Where a drone's strut meets its skid, the strut must slide 9 mm against a rubber buffer while the skid stays fixed. Both are 18 mm carbon tubes; from the skid's axis, the strut's end stands 20.3 mm up at rest, on an axis square to the skid that leans 16 degrees from the vertical, and its inboard face has a notch 1.1 mm deep in which a 2 mm cross screw, 30 mm up, can end the stroke. The buffer, 12 mm across, stands inside the strut and presses down with up to 750 N, a 2.6 mm charging lead passes from skid to strut through a 4 mm grommet with a flange 6 mm across and 1 mm thick, the ground is 14 mm below the skid's axis at rest, comes 3.4 mm nearer at 750 N as the skid bends and its rubber caps give, and must not be touched, and 800 are needed a year.

Two crossing tubes, one gripped and one sliding, make a shape with undercuts each way, so it is sintered in PA12, which also slides well on carbon.

The strut's socket has an 18.4 mm bore, 0.4 mm of play, and rises to 42 mm. That guides 21.7 mm of strut at rest and more as it sinks. Its floor lies 11.3 mm above the skid's axis, exactly the stroke below the strut's end, so the floor is the strut's lower stop and the cross screw its upper one. Only 2.2 mm of nylon, and 1.2 mm under the grommet's flange, lies between floor and skid, and the buffer's load passes through it in compression.

The skid's sleeve is 36 mm long, slit inboard and pinched by two M2 screws. It is set 0.7 mm toward the strut, which thins its lower wall to 1 mm and leaves 3.9 mm to the ground at rest and 0.5 mm at 750 N. A thickened ear across the socket takes the M2 cross screw, and a 4.5 mm hole passes the lead.

The part in CadQuery (millimetres):

```python
"""Tee. Pinches a skid along y and guides a strut along z; its ears point inboard, and its wall is thin toward the ground."""

from math import cos, radians
import cadquery as cq

ARM_Z = 245
CLEAR = {2: 2.4, 2.5: 2.9, 3: 3.4, 3.9: 4.3, 4: 4.5}    # clearance holes
PLATE_T = 1.5
FRAME_GAP = 49
FLOOR_Z = ARM_Z - FRAME_GAP / 2
UNDER_Z = FLOOR_Z - PLATE_T
SPLAY = 16
LEG_D = 18
CAP_D = 28
SKID_Z, STRUT_L = CAP_D / 2, 181
TEE_D, TEE_RISE, TEE_L, TEE_H, TEE_SOCKET_D, TEE_EAR, TEE_EAR_Y, TEE_EAR_T = 21.5, 0.7, 36, 42, 22, 13, 12, 6
KEEPER, KEEPER_EAR = (-LEG_D / 2, 30), 17       # the screw that keeps a strut in its tee: x and z; the width of its ear
STROKE = 9
STRUT_PLAY = 0.4
SPIGOT_SHOULDER = 12
SKID_HOLE = 4
LEG_L = (UNDER_Z - SKID_Z) / cos(radians(SPLAY))
STRUT_START = LEG_L - SPIGOT_SHOULDER - STRUT_L
TEE_FLOOR = STRUT_START - STROKE


def pair(x, y=0, about=(0, 0)):
    return [(about[0] + i * x, about[1] + i * y) for i in (-1, 1)]


socket, slide = TEE_SOCKET_D / 2, (LEG_D + STRUT_PLAY) / 2

sleeve = (
    cq.Workplane("XZ")
    .moveTo(0, 0)
    .lineTo(socket - 0.6, 0)
    .lineTo(socket, TEE_FLOOR)
    .lineTo(socket, TEE_H - 0.5)
    .tangentArcPoint((-0.5, 0.5))
    .lineTo(0, TEE_H)
    .close()
    .revolve(360, (0, 0), (0, 1))
)
ears = (
    cq.Workplane("XY")
    .pushPoints(pair(0, TEE_EAR_Y, (2 - TEE_EAR, 0)))
    .box(10, 6.4, TEE_EAR_T)
    .edges("|Z")
    .fillet(3)
)
keeper_ear = (
    cq.Workplane("XZ")
    .center(*KEEPER)
    .box(10, 6.4, KEEPER_EAR)
    .edges("|Y")
    .fillet(3)
)
bore = (
    cq.Workplane("XZ")
    .polyline([(0, TEE_FLOOR), (slide, TEE_FLOOR), (slide, TEE_H - 0.5), (slide + 0.5, TEE_H), (0, TEE_H)])
    .close()
    .revolve(360, (0, 0), (0, 1))
)

tee = (
    cq.Workplane("XZ")
    .center(0, TEE_RISE)
    .circle(TEE_D / 2)
    .extrude(TEE_L / 2, both=True)
    .union(sleeve)
    .union(ears)
    .union(keeper_ear)
    .cut(cq.Workplane("XZ").circle((LEG_D + 0.1) / 2).extrude(TEE_L, both=True))
    .cut(bore)
    .cut(cq.Workplane("XY").circle((SKID_HOLE + 0.5) / 2).extrude(TEE_FLOOR))
    # the grommet's flange lies under the buffer
    .cut(cq.Workplane("XY", origin=(0, 0, TEE_FLOOR - 1)).circle((SKID_HOLE + 2.5) / 2).extrude(1))
    .cut(cq.Workplane("XY").center(-10, 0).box(20, TEE_L, 1.4))
    .cut(
        cq.Workplane("XY")
        .pushPoints(pair(0, TEE_EAR_Y, (-TEE_EAR, 0)))
        .circle(CLEAR[2] / 2)
        .extrude(TEE_EAR_T / 2, both=True)
    )
    .cut(cq.Workplane("XZ").center(*KEEPER).circle(2.2 / 2).extrude(KEEPER_EAR, both=True))
)

result = tee
```
